Two stereo cameras and a tilting pilot's camera sit side by side in this housing at the front of a drone. Its datum is the point midway between the stereo axes, on the flat mounting plane behind. The stereo cameras are 114 mm apart, with 10 mm lenses and 11.8 mm bodies, and look straight ahead. The pilot's camera is a drum 16 mm across and 20 mm wide; its tilt axis lies 11 mm up and 15 mm forward, and it turns from 30 degrees up to 90 down. Its lens, 11 mm across, reaches 13 mm from that axis. A 4 mm trunnion stands 3 mm out of one side; on the other follows a servo with a 4 mm neck, 12.7 mm across and reaching 20.8 mm from the middle. Two 2.2 mm screws for plastic come from behind at ±36 mm, 4 mm up, and reach 6 mm in. Everything is fitted from the back, which a cover will close. The parts inside weigh under 25 g. Dust and drips; 1,000 a year.

All three cameras must keep their places relative to each other, so one hollow moulding holds them. PC-ABS is stiff enough for 25 g and holds its shape well. The 1.6 mm walls are open at the back, so the core draws straight out.

Each stereo camera sits in a 16 mm barrel, 21 mm long, with its lens through a hole of about 10.1 mm. The barrels stand 8 mm ahead of the 13 mm deep wings.

The middle is a fork with a gap of 20.6 mm at the back, which draft widens to 21.1 mm at the tilt axis, about 0.55 mm clear of the drum on each side. The gap is open to the front, above and below, for the tilt. Two rails across the back, 5 mm deep, tie the fork's sides together. The trunnions slide from the back into slots that narrow from 4.8 to 4.2 mm, so camera and servo go in as one unit. The fork is 46 mm wide and takes the servo inside its wall. Two bosses at ±36 mm have tapered pilot holes, 10 mm deep.

CAD program (FreeCAD, mm):

```python
"""Vision bar: z runs forward from its back, y up from the stereo cameras' height."""

import math
import FreeCAD as App
import Part
from FreeCAD import Vector


def tan(degrees):
    return math.tan(math.radians(degrees))


WALL = 1.6
DRAFT = 1.5
BAR_DEPTH = 13
STEREO_BASE = 114
BARREL_D = 16
BARREL_LENGTH = 21
CAMERA_D = 10
STEREO_EYES = [(-STEREO_BASE / 2, 0), (STEREO_BASE / 2, 0)]
BAR_WING = [(18, 1.5), (STEREO_BASE / 2, -6), (STEREO_BASE / 2, 6), (18, 20)]
PILOT_Y = 11
PILOT_Z = 15
PILOT_D = 16
FORK_HALF, FORK_BACK, FORK_GAP, TRUNNION_D = 23, 10.5, 10.3, 4
BAR_SCREWS = [(-36, 4), (36, 4)]


def outline(points):
    return Part.makePolygon([*points, points[0]])


def wedge(ends, y0, y1):
    """A block from y0 to y1 whose half width goes through the (x, z) ends."""
    points = ends + [(-x, z) for x, z in reversed(ends)]
    face = Part.Face(outline([Vector(x, y0, z) for x, z in points]))
    return face.extrude(Vector(0, y1 - y0, 0))


def arch(r, foot, start, length):
    """A round around the pilot camera's axis, on a foot at the back; it goes length each way.

    The foot's sides meet the round at start degrees."""
    y, z = r * math.cos(math.radians(start)), r * math.sin(math.radians(start))
    right = Vector(-length, PILOT_Y + y, PILOT_Z + z)
    top = Vector(-length, PILOT_Y, PILOT_Z + r)
    left = Vector(-length, PILOT_Y - y, PILOT_Z + z)
    sides = Part.makePolygon([
        left,
        Vector(-length, PILOT_Y - foot, 0),
        Vector(-length, PILOT_Y + foot, 0),
        right,
    ])
    wire = Part.Wire([Part.Arc(right, top, left).toShape(), *sides.Edges])
    return Part.Face(wire).extrude(Vector(2 * length, 0, 0))


def rounds(d, d1, z0, z1, at):
    """Bosses or holes from z0 up to z1 at each place; d1 gives them draft."""
    return [Part.makeCone(d / 2, d1 / 2, z1 - z0, Vector(x, y, z0)) for x, y in at]


def bar_skin(wall=0):
    """Two wings that fall from the pilot camera's fork to a lens barrel at each end."""
    def wing_outline(z):
        inset = (wall + z * tan(DRAFT)) * 1.06
        side = [(x, y + (inset if k < 2 else -inset)) for k, (x, y) in enumerate(BAR_WING)]
        return outline([Vector(x, y, z) for x, y in side + [(-x, y) for x, y in reversed(side)]])

    wings = Part.makeLoft([wing_outline(0), wing_outline(BAR_DEPTH - wall)], True, True)
    if not wall:
        wings = wings.makeFillet(2, [e for e in wings.Edges if e.CenterOfMass.z > BAR_DEPTH - 0.01])

    r, tip = PILOT_D / 2 - wall, PILOT_Z + PILOT_D / 2
    foot = FORK_BACK - wall
    # the foot's sides aim at 10 degrees on the round, and first meet it a little lower
    aim = math.radians(10)
    lean = math.degrees(math.atan2(foot - r * math.cos(aim), PILOT_Z + r * math.sin(aim)))
    fork = arch(r, foot, 2 * lean - 10, FORK_HALF + 1)
    ends = [(FORK_HALF - wall - z * tan(1), z) for z in (0, tip + 1)]
    fork = fork.common(wedge(ends, -3 * PILOT_Y, 3 * PILOT_Y))

    d, end = BARREL_D - 2 * wall, BARREL_LENGTH - wall
    if wall:
        barrels = rounds(d, d - 0.6, 0, end, STEREO_EYES)
    else:
        barrels = rounds(d, d - 0.6, 0, end - 0.8, STEREO_EYES)
        barrels += rounds(d - 0.6, d - 2.2, end - 0.8, end, STEREO_EYES)
    return wings.multiFuse([fork, *barrels]).removeSplitter()


def fork_gap(wall=0):
    """The pilot camera's room, which is open to the back between two rails."""
    rails, tip, clear = 5, PILOT_Z + PILOT_D, 3 * FORK_BACK
    ends = [(FORK_GAP + wall + z * tan(1), z) for z in (0, tip)]
    gap = wedge(ends, PILOT_Y - clear / 2, PILOT_Y + clear / 2)
    if not wall:
        side = [
            ((PILOT_D + 0.5) / 2, 0),
            ((PILOT_D + 0.7) / 2, rails),
            (clear / 2 + 1, rails),
            (clear / 2 + 1, tip + 1),
        ]
        side += [(-y, z) for y, z in reversed(side)]
        face = Part.Face(outline([Vector(-FORK_HALF, PILOT_Y + y, z) for y, z in side]))
        gap = gap.common(face.extrude(Vector(2 * FORK_HALF, 0, 0)))
    return gap


room = bar_skin(WALL).cut(fork_gap(WALL))
housing = bar_skin().cut(room).cut(fork_gap())

# trunnion and motor slide into these bearings from the back
r = TRUNNION_D / 2 + 0.1
housing = housing.cut(arch(r, r + 0.3, 0, FORK_GAP + 2 * WALL)).removeSplitter()

housing = housing.multiFuse(rounds(4.6, 5, 0, BAR_DEPTH - 1, BAR_SCREWS)).removeSplitter()
holes = rounds(1.9, 1.7, 0, 10, BAR_SCREWS)
holes += rounds(CAMERA_D + 0.2, CAMERA_D + 0.1, BARREL_LENGTH - WALL, BARREL_LENGTH, STEREO_EYES)
for hole in holes:
    housing = housing.cut(hole)

result = housing.removeSplitter()
Part.show(result)
```
